Design the piston for a 20 H8 hard-anodised cylinder bore. Its front face is the datum; it rests on a spacer hub 11.8 mm across and closes off a glued magnet ring in front.

The rod's 5.98 h7 spigot passes right through. Its hollow end will be rolled outward to an 8 mm head, which must end up below the piston's rear face. That joint pulls with 354 N at proof pressure, and with about 2.5 kN in an end blow.

The bore's floor is 8.8 mm behind the datum when the rod is retracted, and the piston stops there with blows of up to 0.055 J. Air enters through a 1.5 mm drilling in the bore wall, centred at 7.8 mm, and must never be covered. From 6.3 mm back the bore widens to 20.6 mm; keep the seal out of that.

The seal is a bought double-acting ring, 20 x 14 x 2.2 mm. The piston also guides the rod's inner end, without side load. Push is 471 N at proof. Quantity: 50,000 a year.

The piston is both seal carrier and guide, so skirt, seal groove and bore are turned in one chucking. Aluminium 6061-T6 does not divert the field of the magnet next to it.

The skirt is 19.9 mm across and 6.7 mm long. It ends 0.35 mm before the air drilling. The seal groove is in its middle, 2.7 mm wide with a 14 mm root, and leaves a 1.8 mm guiding land on each side, inside the broken edges. The groove ends at 4.7 mm, so the seal stays in the 20 mm bore.

A 13 mm stop continues to 8.8 mm and alone meets the floor. The 2.1 mm step round it lets air spread behind the skirt.

The 6 H7 hole fits the spigot closely. Its rear is countersunk at 90° to 9 mm, which takes the 8 mm head below the surface. The head bears on about 22 mm², so 354 N gives 16 MPa and the 2.5 kN blow 114 MPa.

CAD program (CadQuery, mm):

```python
"""Piston."""

import cadquery as cq

BORE, STROKE = 20, 20
TRAVEL = STROKE + 0.3  # between the stops, inside the stroke's band of +1/0
LENGTH = 51.5
BREAK, ROOT_R = 0.2, 0.4  # broken edges and the roots of turned shoulders
GROOVE_W = 1.3
GROOVE_Z = 1.7
SEAT_Z = GROOVE_Z + GROOVE_W
FLOOR_Z = LENGTH - 4.5
COLLAR_PLAY = 0.1  # behind the groove, so that the circlip always goes in
COLLAR_Z = SEAT_Z + COLLAR_PLAY
COLLAR_L = 8.4
HOLDER_Z = COLLAR_Z + COLLAR_L + TRAVEL
HOLDER_FLANGE = 2.2
MAGNET_L = 4
MAGNET_PLAY = 0.2
HOLDER_L = HOLDER_FLANGE + MAGNET_L + MAGNET_PLAY
PISTON_Z = HOLDER_Z + HOLDER_L
PISTON_D, PISTON_L, SKIRT_L, PISTON_HOLE = BORE - 0.1, FLOOR_Z - PISTON_Z, 6.7, 6
STOP_D, STOP_CSINK = 13, 9  # raised stops on holder and piston leave room for the air at both ends
SEAL_ROOT = 14
SEAL_ROOM = 2.7

skirt = cq.Workplane("XY").circle(PISTON_D / 2).extrude(SKIRT_L).edges("%CIRCLE").chamfer(BREAK)
stop = cq.Workplane("XY").circle(STOP_D / 2).extrude(PISTON_L).faces(">Z").edges().chamfer(BREAK)
seal_groove = (
    cq.Workplane("XY", origin=(0, 0, (SKIRT_L - SEAL_ROOM) / 2))
    .circle(BORE)
    .circle(SEAL_ROOT / 2)
    .extrude(SEAL_ROOM)
)

piston = (
    skirt.union(stop)
    .edges("%CIRCLE")
    .filter(lambda e: abs(e.radius() - STOP_D / 2) < 1e-3 and abs(e.Center().z - SKIRT_L) < 1e-3)
    .fillet(ROOT_R)
    .faces(">Z")
    .workplane(origin=(0, 0, PISTON_L))
    .cskHole(PISTON_HOLE, STOP_CSINK, 90)
    .faces("<Z")
    .edges(cq.selectors.RadiusNthSelector(0))
    .chamfer(BREAK)
    .cut(seal_groove)
)

result = piston
```
